The spring barrel that helps a robot's arm up is a steel tube of 241.3 mm outside diameter, and each of its two ends needs a flange for a bolted lid. The lid's eight M10 screws lie 136 mm from the barrel's axis, 9° to either side of four diagonals, and together they hold up to 22 kN that comes and goes with every lift. The robot's arm passes 131 mm from the axis on one side, the flange's face and the tube's end are ground together once both are joined, and 600 flanges are needed a year.

A round flange that holds screws at 136 mm would foul the arm at 131. The screws sit near the diagonals, so the sides can go: the ring is 296 mm across its corners and 250 mm across four flats, which leaves 6 mm to the arm.

It is flame-cut across the flats and turned from S235, which welds well to the tube. The bore is 241.5 mm, so it slips over the tube with 0.1 mm all round.

Full thickness runs for 58 mm, then a cone thins the ring to about 3 mm at 100 mm. There it can be welded to the tube without a sudden step in stiffness.

Each screw carries 22 / 8 = 2.75 kN, little for an M10 in a thread 24 mm deep. The threads are cut after the ends are ground, so no grit or weld heat reaches them.

The part in CadQuery (millimetres):

```python
"""Barrel collar."""

import math
import cadquery as cq

LEAD_IN = 0.8
BARREL_D = 241.3
COLLAR_FLATS, COLLAR_D, COLLAR_H, COLLAR_CONE = 250, 296, 72, 28
LID_SCREWS = [(136 * math.cos(math.radians(a + b)), 136 * math.sin(math.radians(a + b))) for a in range(45, 360, 90) for b in (-9, 9)]

# M10 tapped holes for the lid screws
SCREW_D, SCREW_PITCH, SCREW_DEPTH = 10, 1.5, 24
PILOT_D = SCREW_D - SCREW_PITCH
PILOT_DEPTH = SCREW_DEPTH + 2 * SCREW_PITCH

COLLAR_BORE = BARREL_D + 0.2
bore_r, outer_r, top = COLLAR_BORE / 2, COLLAR_D / 2, COLLAR_H + COLLAR_CONE

# half section (r, z), with its square corners broken
COLLAR_SECTION = [
    (bore_r, LEAD_IN),
    (bore_r + LEAD_IN, 0),
    (outer_r - LEAD_IN, 0),
    (outer_r, LEAD_IN),
    (outer_r, COLLAR_H - 14),
    (COLLAR_FLATS / 2 - 1, top),
    (bore_r + LEAD_IN, top),
    (bore_r, top - LEAD_IN),
]

collar = cq.Workplane("XZ").polyline(COLLAR_SECTION).close().revolve(360, (0, 0), (0, 1))

# four flats
collar = collar.intersect(
    cq.Workplane("XY").box(COLLAR_FLATS, COLLAR_FLATS, 2 * COLLAR_H, centered=(True, True, False))
)

# lid screw holes, drilled from below
drill = (
    cq.Workplane("XZ")
    .polyline([
        (0, -0.5),
        (SCREW_D / 2, -0.5),
        (SCREW_D / 2, SCREW_DEPTH),
        (PILOT_D / 2, SCREW_DEPTH),
        (PILOT_D / 2, PILOT_DEPTH),
        (0, PILOT_DEPTH + 0.3 * PILOT_D),
    ])
    .close()
    .revolve(360, (0, 0), (0, 1))
)
for x, y in LID_SCREWS:
    collar = collar.cut(drill.translate((x, y, 0)))

result = collar
```
